One bar across three live poles, 25 mm apart, must release a circuit breaker's latch whichever device calls for it. From the bar's axis and the middle pole: open half-round seats of 4.3 mm lie from 10.5 to 14.5 mm on each side, and there is room out to 35 mm. The latch's face stands 10.5 mm toward the line end with two windows, 4 mm wide at ±3.5 mm, whose upper edge is 0.1 mm in front of the axis; it presses with about 25 N. In every pole, armature tips spread 17.4 mm push about 8 to 10 mm behind the axis, toward the load end, and a 3 mm screw pushes 10 mm in front, toward the line end. A button presses 5 mm to the line side at x = -17, and accessories on both sides reach in to 16 mm from the axis. A light spring to the latch acts 5 mm in front. It turns the bar against a rest in the cover, which lies 1.1 mm in front of the axis, 6 to 8.5 mm to the line side, at x = 15 to 19.5. Yearly need: 200,000.

The bar bridges live poles, so it is moulded in one piece from PBT-GF30 V0, which insulates and stays stiff when warm.

Two fingers, 2.6 mm wide, block the latch. Their ends are arcs of 10.4 mm radius about the axis, so the latch's push runs through the axis and neither turns the bar nor has to be lifted. They overlap the window's edge by 1 mm; 5.5° of turn drops them into the windows.

The shaft is 4 mm thick. The latch bends it by 12.5 N × 9 mm = 112 N·mm, or 18 MPa.

In each pole a paddle reaches 12 mm both ways: 17.8 mm wide behind the axis for both armature tips, 6 mm in front for the screw. Collars outside the seats hold the bar endwise with 0.3 mm of play each way. An arm 17 mm long on each side reaches the accessories, the left one passing under the button, and a peg locates the spring.

CAD program (CadQuery, mm):

```python
"""Trip bar, from its axis at the middle pole: y runs to the front, -z to the line end."""

import cadquery as cq

PITCH = 25
DRAFT = 0.5
LAP = 41
CHANNEL = 10.5
JOURNAL = 4
PEG_Z = 46
PEG_D = 2.6
FINGER_TOP = 1.1
FINGER_R = 10.4
TRIP_ARM_X, TRIP_ARM_L = (16.1, 20), 17

# blocks the latch, and slides off it without lifting it
finger = (
    cq.Workplane("XY")
    .moveTo((2.2 + 4.8) / 2, 0)
    .rect(4.8 - 2.2, 2 * FINGER_TOP)
    .extrude(-FINGER_R - 1, taper=DRAFT)
    .intersect(cq.Workplane("YZ").circle(FINGER_R).extrude(PITCH))
)

journal = cq.Workplane("YZ").circle(JOURNAL / 2).extrude(34, both=True)
collar = cq.Workplane("YZ", origin=(PITCH - CHANNEL + 0.3, 0, 0)).circle(6.4 / 2).extrude(1.2)

# paddles for the armature tips and the screw
paddle_outline = (
    cq.Sketch()
    .polygon(
        [
            (8.9, -12),
            (8.9, 0),
            (3, 0),
            (3, 12),
            (-3, 12),
            (-3, 0),
            (-8.9, 0),
            (-8.9, -12),
            (8.9, -12),
        ]
    )
    .vertices("<Y or >Y")
    .fillet(1)
)
paddle = cq.Workplane("XY").placeSketch(paddle_outline).extrude(0.9, both=True, taper=2)

peg = cq.Workplane("XY").moveTo(0, PEG_Z - LAP).circle(PEG_D / 2).extrude(-2.4, taper=5)

# under the button and the rest, into an accessory pocket
trip_arm = (
    cq.Workplane("XY")
    .moveTo(sum(TRIP_ARM_X) / 2, 0)
    .rect(TRIP_ARM_X[1] - TRIP_ARM_X[0], 2 * FINGER_TOP)
    .extrude(-TRIP_ARM_L, taper=DRAFT)
)

right_half = cq.Workplane("XY").box(2 * PITCH, 2 * PITCH, 2 * PITCH, centered=(False, True, True))

bar = (
    finger.union(journal)
    .union(collar)
    .union(paddle)
    .union(paddle.translate((PITCH, 0, 0)))
    .union(peg)
    .union(trip_arm)
    .intersect(right_half)
    .mirror("YZ", union=True)
)

result = bar
```
